Crews fit a drone's arms by hand, and this ring holds each one in its socket. Along the arm from the start of the socket's thread, M80 × 1.5 runs from 0 to 7.5 mm, with an 80 mm stub behind it; the arm's flange, 77.5 mm across, has its outer face at 15 mm, and from there the arm continues at 69 mm with an O-ring of 69 × 2 round it against the flange. The ring stays on the arm when undone, is tightened with about 4 N m, must keep rain out and not shake loose at rotor speeds up to 53 Hz, and 900 are needed a year.

The ring must pull a flange against a socket by hand and stay put. I turn it in 6061 from tube, since most of a solid bar would become chips.

A lip with a 70 mm bore slides on the 69 mm arm but can't pass the 77.5 mm flange, so the collar is captive. It bears on the flange outside a recess of 73.4 mm, 1.7 mm deep. There the 2 mm O-ring is squeezed by 15 %: it seals, and its friction is the brake. 4 N m gives roughly 4 / (0.2 × 0.08) = 250 N of pull.

The thread is 6 mm long, four turns, so it is quick to undo. Behind it a skirt of 88 mm bore reaches 8 mm back over the stub and sheds rain past the joint. At 90 mm outside, the skirt's wall is only 1 mm, so a loose collar shouldn't be dropped.

The part in build123d (millimetres):

```python
"""Collar. Captive on the arm. The O-ring under its lip keeps rain out, and brakes it against working loose."""

from build123d import *

THREAD_D = 80
JOINT_Z = 12.5
FLANGE_T = 2.5
BRAKE_SEAT = (73.4, 1.7)
COLLAR_D, COLLAR_BORE, COLLAR_LIP_D, COLLAR_NOSE_D = 90, 88, 70, 77
COLLAR_BACK, COLLAR_FACE, COLLAR_END, COLLAR_THREAD = -9, 18, 21, (1, 7)
COLLAR_LIP = JOINT_Z + FLANGE_T


def turned(profile):
    """A solid about z from (diameter, z) corners."""
    with BuildPart() as solid:
        with BuildSketch(Plane.XZ):
            Polygon(*[(d / 2, z) for d, z in profile], align=None)
        revolve(axis=Axis.Z)
    return solid.part


COLLAR_NOSE = [(COLLAR_NOSE_D - 3, COLLAR_END), (COLLAR_NOSE_D, COLLAR_FACE), (COLLAR_D - 3, COLLAR_FACE), (COLLAR_D, COLLAR_FACE - 1.5)]
COLLAR_SKIRT = [(COLLAR_D - 1.4, COLLAR_BACK), (COLLAR_D, COLLAR_BACK + 0.7)]
COLLAR_SEAT = [(BRAKE_SEAT[0], COLLAR_LIP), (BRAKE_SEAT[0], COLLAR_LIP + BRAKE_SEAT[1]), (COLLAR_LIP_D, COLLAR_LIP + BRAKE_SEAT[1])]

start, end = COLLAR_THREAD

result = turned([*COLLAR_SKIRT, *COLLAR_NOSE[::-1], (COLLAR_LIP_D, COLLAR_END), *COLLAR_SEAT[::-1], (COLLAR_BORE, COLLAR_LIP),
               (COLLAR_BORE, end), (THREAD_D, end), (THREAD_D, start), (COLLAR_BORE, start), (COLLAR_BORE, COLLAR_BACK)])
```
